Twelve small wheels carry the moving parts of each plotter, 24,000 a year. They roll in the V-slots of anodised 20 x 20 aluminium profiles: the slot's mouth is 9 mm wide and narrows at 45 degrees to 6.2 mm.

The axle's centre is 16 mm from the profile's middle. On it sit two MR105 bearings, 5 x 10 x 4, with a steel shim 7 mm across and 1 mm thick between their inner rings. Spacers clamp the inner rings from both sides and must not touch the wheel.

The upper wheels also hold down a toothed belt, 6 mm wide, whose back lies in the slot 8.4 mm above the profile's middle.

Speed is 200 mm/s. Each wheel is lightly preloaded and sees 49 N when the machine is snatched up with its weight centred. It should run quietly, without grease, and without marking the anodising.

Quiet, dry running on anodised aluminium points to acetal. The wheel is turned from bar, with tread, flanks and both bearing seats cut in one chucking so that they run true to each other. Even at 24,000 a year that matters more here than a mould's speed, because runout would show as a wavy line.

The belt fixes the diameter: 16 − 8.4 leaves a radius of 7.6, so 15.2 mm. The tread is 5.9 wide, to enter the 6.2 slot. From it, 45-degree flanks widen to 8.8 and bear on the V.

The seats are 9.92 for a 10 mm bearing, a firm press in plastic. Between them stands a rib 1 mm wide, the shim's thickness, so the outer rings are held as far apart as the inner ones. Its 8.8 bore clears the shim and the inner rings. With 4 mm bearings on that rib, each stands 0.1 proud of the wheel's side, and the spacers meet only steel.

The part in FreeCAD (millimetres):

```python
"""Wheel. Mini V wheel: a rib between the seats of two bearings."""

import FreeCAD as App
import Part
from FreeCAD import Vector

WHEEL_D, WHEEL_W, TREAD, WHEEL_SEAT, WHEEL_RIB_D = 15.2, 8.8, 5.9, 9.92, 8.8  # the preload presses the flanks into the profiles' V
SHIM = 1


def turned(points):
    """A solid of revolution about z through (radius, z) points."""
    corners = [Vector(r, 0, z) for r, z in points]
    profile = Part.Face(Part.makePolygon(corners + corners[:1]))
    return profile.revolve(Vector(0, 0, 0), Vector(0, 0, 1), 360)


half, seat, flank = WHEEL_W / 2, WHEEL_SEAT / 2, (WHEEL_W - TREAD) / 2
side = [(WHEEL_RIB_D / 2, SHIM / 2), (seat, SHIM / 2), (seat, half - 0.3), (seat + 0.3, half),
        (WHEEL_D / 2 - flank, half), (WHEEL_D / 2, TREAD / 2)]

result = turned([*side, *[(r, -z) for r, z in reversed(side)]])
Part.show(result)
```
